So that switches outside a plastic drum can sense a shaft's position, a 5 x 3 mm disc magnet has to turn with the shaft inside it. The shaft's last 7 mm are 4.99 mm in diameter with a flat 2 mm off the axis, and the magnet must face outward on the side opposite the flat, as close to the drum as is safe; measured from the shaft's end, the drum's room is at least 14.3 mm across and goes on for 2.6 mm, except on the axis, where the tip of a cover screw stands 1 mm from the shaft. The shaft swings 90 degrees in 0.07 s and stops hard, so the magnet's angle must not creep. The part comes off whenever the actuator is serviced, and 3,000 a year are needed.

It must not disturb the magnet's field and carries almost nothing, so I mould it in glass-filled PBT. It is 7 mm long, as long as the flat, and ends level with the shaft.

The hub is 13 mm across, with its sides cut to 9 mm wide. The magnet is glued into a 5.2 mm pocket with its outer face 6.3 mm from the axis. Its edge reaches furthest out, to 6.8 mm, which leaves nearly 0.4 mm to the drum. About 0.7 mm of plastic remains between pocket and bore.

The bore is D-shaped, so the part can't go on the wrong way round. An M2 set screw opposite the magnet presses on the flat and takes out the play, which the draft widens from 0.1 mm at one end of the bore to 0.25 mm at the other; undoing it frees the part for service. Its thread is over 4 mm long, cut after moulding. A side pin in the mould forms the pocket, and the other faces have 0.6 degrees of draft.

The part in build123d (millimetres):

```python
"""Magnet lever. z runs along the shaft toward its end, which is at z = 7; the magnet is on +x."""

from build123d import *

DRAFT = 0.6
SHAFT_D = 5
REAR_FLAT_X = 2
REAR_FLAT_L = 7
MAGNET_T = 3
MAGNET_R = 6.3
MAGNET_HUB_D, MAGNET_HUB_W, MAGNET_HUB_PLAY, MAGNET_POCKET_D = 13, 9, 0.1, 5.2
SET_M = 2
UP = (Align.CENTER, Align.CENTER, Align.MIN)
OUTWARD = (Align.MIN, Align.CENTER)


def facing(origin, normal):
    return Plane(origin, z_dir=normal).location


def magnet_lever_moulding():
    with BuildPart() as lever:
        with BuildSketch():
            Circle(MAGNET_HUB_D / 2)
            Rectangle(2 * MAGNET_HUB_D, MAGNET_HUB_W, mode=Mode.INTERSECT)
        extrude(amount=REAR_FLAT_L, taper=DRAFT)
        with BuildSketch():
            Circle((SHAFT_D + MAGNET_HUB_PLAY) / 2)
            with Locations((-REAR_FLAT_X - MAGNET_HUB_PLAY / 2, 0)):
                Rectangle(MAGNET_HUB_D, MAGNET_HUB_D, align=OUTWARD, mode=Mode.INTERSECT)
        extrude(amount=REAR_FLAT_L, taper=-DRAFT, mode=Mode.SUBTRACT)
    return lever.part


with BuildPart() as lever:
    add(magnet_lever_moulding())
    with Locations(facing((MAGNET_R - MAGNET_T, 0, REAR_FLAT_L / 2), (1, 0, 0))):
        Cylinder(MAGNET_POCKET_D / 2, MAGNET_HUB_D, align=UP, mode=Mode.SUBTRACT)
    with Locations(facing((0, 0, REAR_FLAT_L / 2), (-1, 0, 0))):
        Cylinder(SET_M / 2, MAGNET_HUB_D, align=UP, mode=Mode.SUBTRACT)

result = lever.part
```
